Each wall sensor on our robot cleaner is an infrared emitter beside a receiver, both looking forward over the edge of a circuit board. Light that spills sideways makes the robot see walls that aren't there. Please design a screen for the pair.

Datum: the board's top is z = 0, the sensor's centre line x = 0, the robot's centre axis y = 0, forward is −y. The two beams leave at x = ±2.9 and need a free opening at least 4 mm wide and 4.5 mm high, straight from the board up. The lenses end behind y = −145. The board ends at y = −151, with a wall just beyond; an opening in it, 14 mm wide about the centre line and open from 3 mm below the board's top upward, lets the beams out. There is 8 mm of height free, and 8 mm to each side of the centre line.

No load but vibration. Four in each robot, 400,000 a year.

What matters is an opaque wall between the two beams, and a roof and sides against stray light. I mould a small block in black ABS with two tunnels straight through it.

The tunnels are 4.6 mm wide and 5.2 mm high, and open toward the board, so the board closes them and the mould needs no side action. The wall between them is 1.2 mm, as are the sides and the roof; that makes the block 12.8 mm wide and 6.4 mm high.

It runs from y = −145 to −150.8: as long as the board allows, since length is what narrows each beam. Its front and rear faces lean 3.5°, because the mould's halves shut against each other there, at the tunnels' ends; upright faces would scrape and flash.

With no load to carry it needs no pegs or screws. Its flat underside is glued to the board.

The part in OpenSCAD (millimetres):

```openscad
/*
Eye hood. Two tunnels that keep the light of a wall sensor's emitter from its receiver.
*/

$fn = 96;

DRAFT = 1;
RIB_DRAFT = 0.6;
SHUT_OFF = 3.5;
LENS_PITCH = 5.8;
HOOD_R = [145, 150.8];
HOOD_H = 6.4;
HOOD_WALL = 1.2;

eps = 0.01;
half = LENS_PITCH + HOOD_WALL / 2;

// A section that narrows by the draft from z = 0 up; below carries its flanks on under z = 0.
module drafted(x, h, draft, below = 0) {
    top = h * tan(draft);
    foot = below * tan(draft);
    polygon([
        [x[0] - foot, -below],
        [x[1] + foot, -below],
        [x[1] - top, h],
        [x[0] + top, h]
    ]);
}

module hood_tunnels() {
    for (side = [0, 1])
        mirror([side, 0])
            drafted([HOOD_WALL / 2, LENS_PITCH - HOOD_WALL / 2], HOOD_H - HOOD_WALL, RIB_DRAFT, below = eps);
}

module hood_ends() {
    rotate([90, 0, 90])
        linear_extrude(height = 20, center = true)
            drafted([-HOOD_R[1], -HOOD_R[0]], HOOD_H, SHUT_OFF);
}

intersection() {
    translate([0, 1 - HOOD_R[0], 0])
        rotate([90, 0, 0])
            linear_extrude(height = HOOD_R[1] - HOOD_R[0] + 2)
                difference() {
                    drafted([-half, half], HOOD_H, DRAFT);
                    hood_tunnels();
                }
    hood_ends();
}
```
